We need the white front of a small walking robot's trunk. Measure x from the middle, y up from the waist seam, z forward from the neck axis, in mm.

- Frame plate: front face at z = 10.8, with pilot holes for 2 mm screws behind it at (±24, 22.5).
- Side walls: end at z = 11.4, reach x = ±39.4 and y = 0 to 50.4.
- Waist cover: top edge at y = −0.15.
- Neck collar: 28.4 across, turns on the neck axis, underside at y = 48.85.
- Black trim panel, 1.5 thick, front at z = 32.2: corners (±28, 39.2), (±27.7, 22), (±26.5, 13.6), (±17, 13.6), (±10, 21.3). Two hooks, 6 wide, outer faces at x = ±15, centred on y = 33, catch 6.9 behind its back. A 0.8 hole at (−21.4, 29.4) lets sound through it.
- Microphone at (−21.4, 29.4) on a board whose face is at z = 15.2, under a 1.5 foam gasket. It must hear through the front.

The robot, of up to 1.1 kg, falls on its face at times. 20,000 a year.

The shell is a visible cover that takes knocks, so it is moulded in PC-ABS with 1.7 mm walls, which thicken to about 2.3 in the slopes round the front. It is 74 mm wide and 50.5 high at its rim, and narrows toward the front, which lets it leave the mould without slides.

The panel lies in a recess 1.3 deep with 0.1 of room all round, over a wall of 1.4. Two screw wells of 4.8 mm bore run from that recess back to the frame plate, so the panel hides the screw heads. Each well ends in a 1.5 mm floor under the head.

Behind the recess stand two boxes with walls of 1.2, which end 7 mm behind its floor. The panel's hooks pass through and catch on their back edges.

A tube leads from the recess to the microphone. Its bore narrows from 1.9 to 1.6 by draft, and its end squeezes the gasket to 70% of its thickness, which seals the path. A notch in the top edge clears the turning collar.

CAD program (CadQuery, mm):

```python
"""Chest shell."""

import math
from itertools import accumulate
import cadquery as cq

DRAFT = 0.6  # on the straight walls of mouldings
NOSE = 9.5
CLEAR = 2.2
TRUNK_FRONT = 11.4
CHEST_FRONT = 32
SHELL = 1.7
NECK_NOTCH = [(13.5, 48.3), (15.5, 50.4)]
CHEST_ROWS = [(TRUNK_FRONT, 50.6, 28, 37, 43.5, 36, 11, 25, 0.1), (20, 49.9, 27.6, 36.5, 43, 35.4, 11.3, 24.7, 0.9),
              (27, 47.4, 26.4, 34.6, 41.4, 33.4, 12.4, 24, 4.2), (CHEST_FRONT, 42.6, 25, 31.2, 37.6, 30.2, 15, 24.4, 10.4)]
PANEL = [(28, 39.2, 4), (27.7, 22, 20), (26.5, 13.6, 3.5), (17, 13.6, 2), (10, 21.3, 1.5)]
PANEL_T, HOOK, HOOK_W, HOOK_T, HOOK_L, BARB = 1.3, (15, 33), 6, 1, 7, 0.6  # two hooks behind the chest panel
WELL_D = 4.8
FRAME_T = 1.2
FRONT_PLATE = NOSE + 0.1
BOSS_B = (24, 22.5)
MIC = (-21.4, 29.4)
DUCT_D = 4
DUCT_BORE = 1.6
GASKET_T = 1.5
BOARD_T = 1.6
BOARD_Z = FRONT_PLATE + 4


def shape(corners, z=0):
    """A closed outline through (x, y) or (x, y, radius) corners."""
    if sum(a[0] * b[1] - a[1] * b[0] for a, b in zip(corners, [*corners[1:], corners[0]])) < 0:
        corners = corners[::-1]
    spots, runs = [cq.Vector(*c[:2]) for c in corners], []
    for k, (corner, here) in enumerate(zip(corners, spots)):
        back, on = (spots[k - 1] - here).normalized(), (spots[(k + 1) % len(spots)] - here).normalized()
        r, half = corner[2] if len(corner) > 2 else 0, back.getAngle(on) / 2
        run = r / math.tan(half)
        runs.append((here + back * run, here + (back + on).normalized() * (r / math.sin(half) - r), here + on * run, r))
    path = cq.Workplane("XY", origin=(0, 0, z)).moveTo(runs[0][0].x, runs[0][0].y)
    for (_, middle, end, r), following in zip(runs, [*runs[1:], runs[0]]):
        if r:
            path = path.threePointArc((middle.x, middle.y), (end.x, end.y))
        path = path.lineTo(following[0].x, following[0].y)
    return path.wire()


def discs(d, spots):
    return cq.Workplane("XY").pushPoints(spots).circle(d / 2)


def both_sides(half):
    """The corners of a right half, and their mirror images."""
    return [*half, *((-c[0], *c[1:]) for c in reversed(half))]


def pair(spot):
    return [(side * spot[0], spot[1]) for side in (-1, 1)]


def inset(corners, by):
    """The corners of the outline that lies so far inside."""
    spots = [cq.Vector(*c[:2]) for c in corners]
    sense = math.copysign(1, sum(a.cross(b).z for a, b in zip(spots, spots[1:] + spots[:1])))
    ways = [(b - a).normalized() for a, b in zip(spots, spots[1:] + spots[:1])]
    out = []
    for k, corner in enumerate(corners):
        u, v = ways[k - 1], ways[k]
        turn = u.cross(v).z * sense
        spot = spots[k] + (v - u) * (by / turn)
        r = corner[2] if len(corner) > 2 else 0
        out.append((spot.x, spot.y, max(r - math.copysign(1, turn) * by, 0.3) if r else 0))
    return out


def prism(outline, z0, z1, draft=0):
    """The outline extruded from z0 down to z1; it narrows on the way by the draft."""
    return outline.extrude(z0 - z1, taper=draft).mirror("XY").translate((0, 0, z0))


def flow(rows, count):
    """Rows at even steps, on curves that pass through the given ones and never overshoot them."""
    steps = [math.hypot(b[0] - a[0], max(abs(v - u) for u, v in zip(a[1:], b[1:]))) for a, b in zip(rows, rows[1:])]
    rates = [[(v - u) / h for u, v in zip(a, b)] for a, b, h in zip(rows, rows[1:], steps)]
    slopes = [rates[0], *([2 * p * q / (p + q) if p * q > 0 else 0 for p, q in zip(a, b)] for a, b in zip(rates, rates[1:])), rates[-1]]
    starts, out = [0, *accumulate(steps)], []
    for i in range(count):
        s = i * starts[-1] / (count - 1)
        k = max(j for j in range(len(steps)) if starts[j] <= s)
        t, h = (s - starts[k]) / steps[k], steps[k]
        out.append([(1 + 2 * t) * (1 - t) ** 2 * a + t * (1 - t) ** 2 * h * p + t * t * (3 - 2 * t) * b + t * t * (t - 1) * h * q for a, b, p, q in zip(rows[k], rows[k + 1], slopes[k], slopes[k + 1])])
    return out


def chest_skin(less=0.0, z0=TRUNK_FRONT, z1=CHEST_FRONT):
    """A smooth solid along z through the chest rows; z0 and z1 move its ends, for the room inside a shell."""
    rows = flow(CHEST_ROWS, 9)
    first, last = rows[0][0], rows[-1][0]
    wires = []
    for z, top, top_x, wide, shoulder, flank, rib, foot_x, foot in rows:
        corners = both_sides([(top_x, top, 7), (wide, shoulder, 7), (flank, rib, 8), (foot_x, foot, 3)])
        wires.append(shape(inset(corners, less), z0 + (z - first) * (z1 - z0) / (last - first)).val())
    return cq.Workplane(obj=cq.Solid.makeLoft(wires))


def neck_notch(grown=0.0):
    (x0, low), (x1, high) = NECK_NOTCH
    return shape(both_sides([(x0 + grown / 2, low - grown), (x1 + (x1 - x0) * 2 + grown / 2, high + (high - low) * 2 - grown)]))


def wells(body, spots, mouth, seat, floor, wall=1.2):
    """Screw wells from a shell's outer face down to what it is screwed to."""
    return (
        body.union(prism(discs(WELL_D + 2 * wall, spots), mouth - 0.4, floor, DRAFT))
        .cut(prism(discs(WELL_D, spots), mouth, seat, DRAFT))
        .cut(prism(discs(CLEAR, spots), seat, floor))
    )


PLATE_FACE, BOARD_FACE = FRONT_PLATE + FRAME_T, BOARD_Z + BOARD_T
WELL_FLOOR = 1.5


def make_chest_shell():
    seat = CHEST_FRONT - PANEL_T
    chest = chest_skin().cut(prism(neck_notch(), CHEST_FRONT, TRUNK_FRONT, DRAFT))
    room = (
        chest_skin(SHELL, TRUNK_FRONT - 0.2, CHEST_FRONT - SHELL)
        .cut(prism(neck_notch(SHELL), CHEST_FRONT, TRUNK_FRONT - 1, DRAFT))
        .cut(prism(shape(inset(both_sides(PANEL), -1.4)), CHEST_FRONT, seat - 1.4))
    )
    chest = chest.cut(room)
    chest = chest.cut(prism(shape(inset(both_sides(PANEL), -0.1)), CHEST_FRONT, seat))
    chest = wells(chest, pair(BOSS_B), seat, PLATE_FACE + WELL_FLOOR, PLATE_FACE)

    # hook sockets, wider towards the panel
    x0, x1 = HOOK[0] - HOOK_T - BARB - 0.2, HOOK[0] + 0.1
    wide, high = x1 - x0, HOOK_W + 0.6
    spots = pair(((x0 + x1) / 2, HOOK[1]))
    flare = 2 * HOOK_L * math.tan(math.radians(DRAFT))
    sleeves = cq.Workplane("XY").pushPoints(spots).rect(wide + 2.4, high + 2.4)
    sockets = cq.Workplane("XY").pushPoints(spots).rect(wide + flare, high + flare)
    chest = chest.union(prism(sleeves, seat - 1, seat - HOOK_L, DRAFT))
    chest = chest.cut(prism(sockets, seat, seat - HOOK_L, DRAFT))

    chest = chest.union(prism(discs(DUCT_D + 0.3, [MIC]), seat - 1, BOARD_FACE + 0.7 * GASKET_T, DRAFT))
    return chest.cut(prism(discs(DUCT_BORE + 0.3, [MIC]), seat, BOARD_FACE, DRAFT))


result = make_chest_shell()
```
